Holds a robot mower's blade motor and slides up and down with it. Datum: the motor's axis; z from the chassis datum, at mid-travel (±20 mm).

- Motor, shaft down, face at z 70: 52 across, 62 long, 22 mm spigot, four M4 on a 38 mm circle at 45°, each with a bonded seal 4.1 x 7.2 x 1 under its head, O-ring 22 x 1.5.
- Two fixed 8 mm rods at (±41, −32), in bosses up to z 120. Roof at z 200.
- Height cam: ramp 24 mm in radius round an axis at y −88. It carries the cutter's 10 N at y −64, z 150, and at its ends pushes sideways with 125 N.
- Passes an 85 mm hole at z 112 to 115.5. A rubber bellows with a 77.6 mm collar grips the lowest 6 mm.
- Blade guard below, its top at z 66.5, with screws at 33.5 mm radius, at 90°, 210° and 330°.
- Dry inside, wet below.
- 30,000 a year.

The weight hangs at y 0 and is carried at y −64, so the cup wants to tip on its rods. The rods lie halfway, and each ear guides over 39 mm. The cup can then jam only if friction exceeds 39 / 64 = 0.6, far above greased steel on plastic.

The cup is moulded in PP-GF30 with 3 mm walls, 78 mm across at the foot, so the bellows' collar is stretched on; a chamfer leads it. The mould leaves tapered holes in the ears. They are drilled straight to 8.3 mm in a jig, because a tapered bore would guide at one end only.

The floor is 3.5 mm thick. A gland 1.15 mm deep squeezes the motor's O-ring by 23%. The motor's screws pass through the floor outside that ring, so the bonded seals under their heads must keep the water out there. The guard's screws end in blind pillars, so they open no way for water.

The follower is a fin with a round nose, 3.4 mm thick. A hollow arm, open below, ties it to the cup and widens toward it, to take the 125 N sideways.

The model, in FreeCAD:

```python
"""Motor cup."""

import math
import FreeCAD as App
import Part
from FreeCAD import Vector

WALL = 3
PIN_DRAFT = 0.6
FILLET = 1.5
SMALL_PILOT = 2.3
M4_CLEAR = 4.5
CUTTER_Y = -150
CUT_TRAVEL = 20
DIAL_Y = -238
TUB_WALL = 3.5
BLADE_MOTOR_PCD = 38
BLADE_MOTOR_SPIGOT = 22
CUP_R, CUP_Z, CUP_TOP, GUARD_SCREW_R = 39, 66.5, 179.5, 33.5
ROD_R = 52
ROD_ANGLES = (-38, 218)
ROD_D = 8
ROD_BOSS_TOP = 120
EAR_Z, ROD_BORE = ROD_BOSS_TOP + CUT_TRAVEL + 0.5, ROD_D + 0.3
FOLLOWER_T, FOLLOWER_Z = 3.4, 150
RAMP_R = 24


def lean(depth, draft=PIN_DRAFT):
    return abs(depth) * math.tan(math.radians(draft))


def polar(radius, angle):
    return radius * math.cos(math.radians(angle)), radius * math.sin(math.radians(angle))


def both(places):
    """Places on the right side, followed by their mirror images."""
    return [*places, *((-x, *rest) for x, *rest in reversed(places))]


def outline(corners, z=0, inset=0):
    """A closed line through convex corners (x, y, radius), counterclockwise, moved inward by inset."""
    points, arcs = [Vector(x, y, z) for x, y, _ in corners], []
    for k, point in enumerate(points):
        come = (point - points[k - 1]).normalize()
        go = (points[(k + 1) % len(points)] - point).normalize()
        turn = math.atan2(come.cross(go).z, come.dot(go))
        left = Vector(0, 0, 1).cross(come + go).normalize()
        point = point + left * (inset / math.cos(turn / 2))
        radius = max(corners[k][2] - inset, 0.3)
        reach = radius * math.tan(turn / 2)
        arcs.append((point - come * reach, point + left * (radius / math.cos(turn / 2) - radius), point + go * reach))
    edges = []
    for k, arc in enumerate(arcs):
        edges.append(Part.LineSegment(arcs[k - 1][2], arc[0]).toShape())
        edges.append(Part.Arc(*arc).toShape())
    return Part.Wire(edges)


def block(corners, z0, z1, inset=0, draft=PIN_DRAFT):
    """A body on that plan, which narrows from z0 toward z1 by its draft."""
    return Part.makeLoft([outline(corners, z0, inset), outline(corners, z1, inset + lean(z1 - z0, draft))], True, True)


def pin(x, y, z0, z1, d, draft=PIN_DRAFT):
    """A boss or hole that is d across at z0, and narrows toward z1 by its draft."""
    base, axis, height = Vector(x, y, z0), Vector(0, 0, z1 - z0), abs(z1 - z0)
    if draft:
        return Part.makeCone(d / 2, d / 2 - lean(height, draft), height, base, axis)
    return Part.makeCylinder(d / 2, height, base, axis)


def pilot(x, y, z0, z1, d):
    """A cored hole for a thread-forming screw, with its lead-in."""
    return pin(x, y, z0, z1, d, PIN_DRAFT * (abs(z1 - z0) > 12)).fuse(pin(x, y, z0, z0 + math.copysign(0.6, z1 - z0), d + 0.8, 40))


def rib(a, b, z0, z1, t, draft=PIN_DRAFT):
    """A rib from a to b, t thick at z0, that thins toward z1."""
    along = (Vector(*b) - Vector(*a)).normalize()
    side = Vector(-along.y, along.x, 0)
    ends = []
    for z, less in ((z0, 0), (z1, lean(z1 - z0, draft))):
        start = Vector(*a, z) + along * less
        end = Vector(*b, z) - along * less
        half = side * (t / 2 - less)
        ends.append(Part.makePolygon([start - half, end - half, end + half, start + half, start - half]))
    return Part.makeLoft(ends, True, True)


RODS = [polar(ROD_R, angle) for angle in ROD_ANGLES]
GUARD_SCREWS = [polar(GUARD_SCREW_R, 120 * k + 90) for k in range(3)]
MOTOR_Z, MOTOR_GLAND = CUP_Z + TUB_WALL, 1.15

tip = DIAL_Y - CUTTER_Y + RAMP_R - 4
nose_z, root_t = FOLLOWER_Z + FOLLOWER_T / 2, FOLLOWER_T + 2 * lean(CUP_TOP - FOLLOWER_Z, PIN_DRAFT)

# hollow arm: takes a hand's full torque at the cam's end stops
arm = both([(4.5, tip + 9.5, 1), (15, -CUP_R + 9, 1)])
hollow_arm = block(arm, CUP_TOP, FOLLOWER_Z + 3).cut(block(arm, FOLLOWER_Z + 3, CUP_TOP - WALL, WALL))

# with a lead-in for the bellows
body = pin(0, 0, CUP_Z, CUP_TOP, 2 * CUP_R, -PIN_DRAFT).common(pin(0, 0, CUP_Z, CUP_TOP, 2 * CUP_R - 1.2, -30))

# these run on the guide rods
ear = [pin(ROD_R, 0, EAR_Z, CUP_TOP, ROD_D + 5.4, -PIN_DRAFT)]
ear += [rib((CUP_R - 2, y * 2), (ROD_R - 2.5, y), CUP_TOP, EAR_Z + 1, 2.6) for y in (-4.6, 4.6)]
ears = [shape.rotated(Vector(0, 0, 0), Vector(0, 0, 1), angle) for angle in ROD_ANGLES for shape in ear]

# follower that rides on the cam
y = tip + 11
nose_right, nose_left = Vector(FOLLOWER_T / 2, y, nose_z), Vector(-FOLLOWER_T / 2, y, nose_z)
sides = Part.makePolygon([nose_left, Vector(-root_t / 2, y, CUP_TOP), Vector(root_t / 2, y, CUP_TOP), nose_right])
nose = Part.Arc(nose_right, Vector(0, y, FOLLOWER_Z), nose_left).toShape()
follower = Part.Face(Part.Wire([*sides.Edges, nose])).extrude(Vector(0, -11, 0))

cup = hollow_arm.multiFuse([body, *ears, follower]).removeSplitter()

bore = pin(0, 0, MOTOR_Z, CUP_TOP, 2 * (CUP_R - WALL), -PIN_DRAFT)
bore = bore.makeFillet(FILLET, [e for e in bore.Edges if e.BoundBox.ZMax < MOTOR_Z + 1e-3])
bore = bore.cut([pin(x, y, CUP_Z, CUP_Z + 11, 7.4) for x, y in GUARD_SCREWS])
cup = cup.cut(bore)

holes = [
    pin(0, 0, CUP_Z, MOTOR_Z, BLADE_MOTOR_SPIGOT + 0.15, 0),
    *(pin(*polar(BLADE_MOTOR_PCD / 2, 45 + 90 * k), CUP_Z, MOTOR_Z, M4_CLEAR, 0) for k in range(4)),
    pin(0, 0, MOTOR_Z - MOTOR_GLAND, MOTOR_Z, BLADE_MOTOR_SPIGOT + 4, 0),
    *(pin(x, y, EAR_Z, CUP_TOP, ROD_BORE, 0) for x, y in RODS),
    *(pin(x, y, EAR_Z, EAR_Z + 0.8, ROD_D + 1.6, 45) for x, y in RODS),
    *(pilot(x, y, CUP_Z, CUP_Z + 8.5, SMALL_PILOT) for x, y in GUARD_SCREWS),
]
result = cup.cut(holes).removeSplitter()
Part.show(result)
```
